Customers sometimes add an air hose to our robot arm, and we want a neat place to tie it down. The arm's upper link has two flat raised pads for this, each 110 × 44 mm with rounded corners. Each pad has two M4 threads on its long centre line, 36 mm to either side of the middle; the screws are 10 mm long with button heads 7.6 mm across and 2.2 mm high.

The part covers the pad and holds the hose along it with two ordinary cable ties, up to 4.8 mm wide and 1.3 mm thick, which must be replaceable without unscrewing anything. The hose lies on top, so no screw head may touch it. Hands brush past, and coolant drips on it. Two per arm, 3,000 a year.

A tie needs a passage under the part, open at both sides. I make a shallow cap, 102 × 36 × 6 mm, with two tunnels across it, 6 mm wide and 2 mm high, 18 mm to each side of the middle. A tie slides through over the pad and round the hose while the cap stays screwed down.

At 3,000 a year injection moulding is the cheap way, in tough, impact-modified PBT. PC-ABS would take the knocks, but the amines in many coolants can crack it where screws and ties keep it under stress. The cap is hollow, with a roof of 2.3 mm and side walls that grow from 2.3 mm at the pad to 2.9 mm under the roof. The tunnels are open toward the pad, so the mould's core forms them without slides.

Round bosses carry the screws down to the pad, so tightening can't bend the roof. Each head sits on 3 mm of plastic in a well and ends 0.8 mm below the top, clear of the hose. The upper edge is bevelled by 2 mm all round for hands and sleeves.

The part in build123d (millimetres):

```python
"""Hose guide."""

from functools import cache
from build123d import *

THREADS = {2: (0.4, 2.4, 3.8, 1.5), 2.5: (0.45, 2.9, 4.5, 2), 3: (0.5, 3.4, 5.5, 2.5), 4: (0.7, 4.5, 7, 3), 5: (0.8, 5.5, 8.5, 4),
           6: (1, 6.6, 10, 5), 8: (1.25, 9, 13, 6), 10: (1.5, 11, 16, 8), 12: (1.75, 13.5, 18, 10)}
COVER_SEAT = 3
GUIDE_L, GUIDE_W, GUIDE_H, GUIDE_CORNER, GUIDE_BOLTS = 102, 36, 6, 13, 72
TIE_SLOTS, TIE_W, TIE_H = 36, 6, 2
ABOVE = (Align.CENTER, Align.CENTER, Align.MIN)
FLIP = Rot(180, 0, 0)


def clearance(thread):
    return THREADS[thread][1]


def bolt_circle(r, z, count, start=0, down=False):
    return [Rot(0, 0, start + 360 * k / count) * Pos(r, 0, z) * (FLIP if down else Pos()) for k in range(count)]


def oblong(margin, z):
    with BuildSketch(Plane.XY.offset(z)) as outline:
        RectangleRounded(GUIDE_L + 2 * margin, GUIDE_W + 2 * margin, GUIDE_CORNER + margin)
    return outline.sketch


@cache
def make_hose_guide():
    """A cap with two tunnels for the ties of a hose."""
    with BuildPart() as guide:
        loft([oblong(0, 0), oblong(-0.1, GUIDE_H - 2), oblong(-2.1, GUIDE_H)], ruled=True)
        loft([oblong(-2.3, 0), oblong(-3, GUIDE_H - 2.3)], ruled=True, mode=Mode.SUBTRACT)
        with Locations(*bolt_circle(GUIDE_BOLTS / 2, 0, 2)):
            Cone(6.2, 6.6, GUIDE_H - 1, align=ABOVE)
            Cylinder(clearance(4) / 2, GUIDE_H, align=ABOVE, mode=Mode.SUBTRACT)
        with Locations(*bolt_circle(GUIDE_BOLTS / 2, COVER_SEAT, 2)):
            Cone(4.3, 4.5, GUIDE_H - COVER_SEAT, align=ABOVE, mode=Mode.SUBTRACT)
        with Locations(*bolt_circle(TIE_SLOTS / 2, 0, 2)):
            Box(TIE_W, 2 * GUIDE_W, TIE_H, align=ABOVE, mode=Mode.SUBTRACT)
    return guide.part


result = make_hose_guide()
```
